Two acetal gears of a hobby servo turn on this fixed pin, at up to 2,870 and 190 rpm, in grease. Measured in mm from the floor of its lower socket, that socket is 1.5 deep. The upper socket begins at 14.9 and its floor is at 16.6. Both are moulded in glass-filled nylon, 1.485 ± 0.035 across, and must grip the pin lightly without cracking. The gears' bores are 1.55.

At stall the slower gear pushes sideways with 109 N, centred at 9.8, and the pin must not take a bend. The upper socket is pushed on by hand during assembly. Surroundings are dry and up to 65 °C. We need 300,000 a year.

Bending decides the steel. As a point load between the socket mouths, 109 N gives 109 × 8.3 × 5.1 / 13.4 = 344 N·mm. On a 1.5 mm pin that is about 1,040 MPa. The gear's long bore spreads the load and lowers this, but soft steel would still be at risk of a set. Hardened bearing steel, 100Cr6, carries it and gives the gears a hard, smooth track.

The pin is ground wire, 1.5 mm across: 0.015 mm tight in the sockets and 0.05 mm free in the gears, at their middle sizes. The sockets' tolerance is too wide for that grip: it runs from 0.02 mm loose to 0.05 mm tight, and the tight end stretches the nylon by over 3%, which can crack it. Before series production the moulds' core pins must be lapped until both sockets measure 1.485 to 1.495 mm, which leaves the pin 0.005 to 0.015 mm tight and stretches the nylon by about 1% at most; more could crack it. It is 16.4 mm long, so 0.2 mm stays free under the upper floor and the cover can close fully. Chamfers of 0.2 mm at both ends lead it into the nylon.

CAD program (CadQuery, mm):

```python
"""Middle pin. Carries two gears; z = 0 is the end that stands on the lower socket's floor"""

import cadquery as cq

PIN_D = 1.5
MIDDLE_PIN_L = 16.4
PIN_CHAMFER = 0.2
length = MIDDLE_PIN_L

pin = (
    cq.Workplane("XY")
    .circle(PIN_D / 2)
    .extrude(length)
    .edges("%CIRCLE")
    .chamfer(PIN_CHAMFER)
)

result = pin
```
